- Gives a lithium cell's negative pole an outer face to which aluminium can be welded. The lower part of the pole is copper.
- Datum: the lid's underside, on the pole's axis. The lid's top is at 3 mm.
- The copper stem, 16 mm across, ends at 2 mm, inside the lid's hole. This part is joined to it for life.
- The outer face is flat, round and unbroken, 16 mm across, at 6.15 mm. A terminal or a busbar is laser welded there.
- A plastic collar is moulded round the pole up to 5.8 mm and rests on the lid. It must stop the pole when 1,000 N pushes it into the cell. A pull of 1,000 N passes down to the copper.
- Current is 504 A continuous; terminal nuts bring 6 N m of twist.
- The part stays dry, above the seal.
- Make 1,000,000 a year.

Terminals and busbars are aluminium, so this end is too. An oversize 1050 rod is friction welded to the copper, then turned to 16 mm and parted off. Turning after the weld removes the flash and makes both parts run true.

Only 4.15 mm of length is left between the copper and the outer face. A groove, 14 mm across and 2 mm high, starts level with the lid's top. The collar fills it, and that key stops the pole when it is pushed. The key bears on π/4 x (16² - 14²) = 47 mm², so 1,000 N gives 21 MPa.

The 1.15 mm of metal above the groove carries 1,000 / (π x 14 x 1.15) = 20 MPa in shear. The 1 mm below it keeps the groove out of the weld, which retains its full 201 mm². A pull then puts 5 MPa on the joint.

The groove is round and does not stop twist, and a smooth pole would have nothing else that does. The nuts' 6 N m is 6,000 / 8 = 750 N at the pole's surface. So the 1 mm below the groove has a straight knurl of 1 mm pitch with teeth 0.4 mm high, rolled after turning and carried on down the copper. On this part alone its 50 teeth bear on 50 x 0.4 x 1 = 20 mm², so the collar sees 38 MPa at most, which glass-filled PPS bears. Rolling removes no metal, so the weld keeps its section. The teeth rise to 16.4 mm across, which leaves 0.8 mm of collar round them in the lid's 18 mm hole.

The outer face is left whole for welding and stands 0.35 mm above the collar, so what is welded on touches metal first.

The model, in OpenSCAD:

```openscad
// Negative pole top.

$fn = 96;

HEIGHT = 204.5;
POLE_TOP = 207.2;
WRAP_T = 0.15;
PATCH_T = 0.3;
LID_T = 3;
LID_TOP = HEIGHT - PATCH_T - WRAP_T;
LID_Z = LID_TOP - LID_T;
POLE_D = 16;  // the format's welding face
GROOVE_D = 14;  // locks the pole in its collar
GROOVE_Z = LID_T;
GROOVE_H = 2;
COPPER_Z = 2;  // the negative pole's friction weld lies dry, inside the collar
KNURL_TEETH = 50;  // 1 mm pitch
KNURL_H = 0.4;  // rolled: half rises above the turned surface, half sinks below it
POLE_H = POLE_TOP - LID_Z;

eps = 0.01;

module groove() {
    translate([0, 0, GROOVE_Z])
        linear_extrude(GROOVE_H)
            difference() {
                circle(d = POLE_D + 1);
                circle(d = GROOVE_D);
            }
}

// takes the nuts' twist; the groove trims its top
module knurl() {
    translate([0, 0, COPPER_Z])
        linear_extrude(GROOVE_Z - COPPER_Z + eps)
            polygon([for (i = [0 : 2 * KNURL_TEETH - 1])
                (POLE_D / 2 + (i % 2 - 0.5) * KNURL_H)
                    * [cos(i * 180 / KNURL_TEETH), sin(i * 180 / KNURL_TEETH)]]);
}

// z = 0 is the lid's underside
module negative_pole_top() {
    difference() {
        union() {
            translate([0, 0, GROOVE_Z])
                cylinder(d = POLE_D, h = POLE_H - GROOVE_Z);
            knurl();
        }
        groove();
    }
}

negative_pole_top();
```
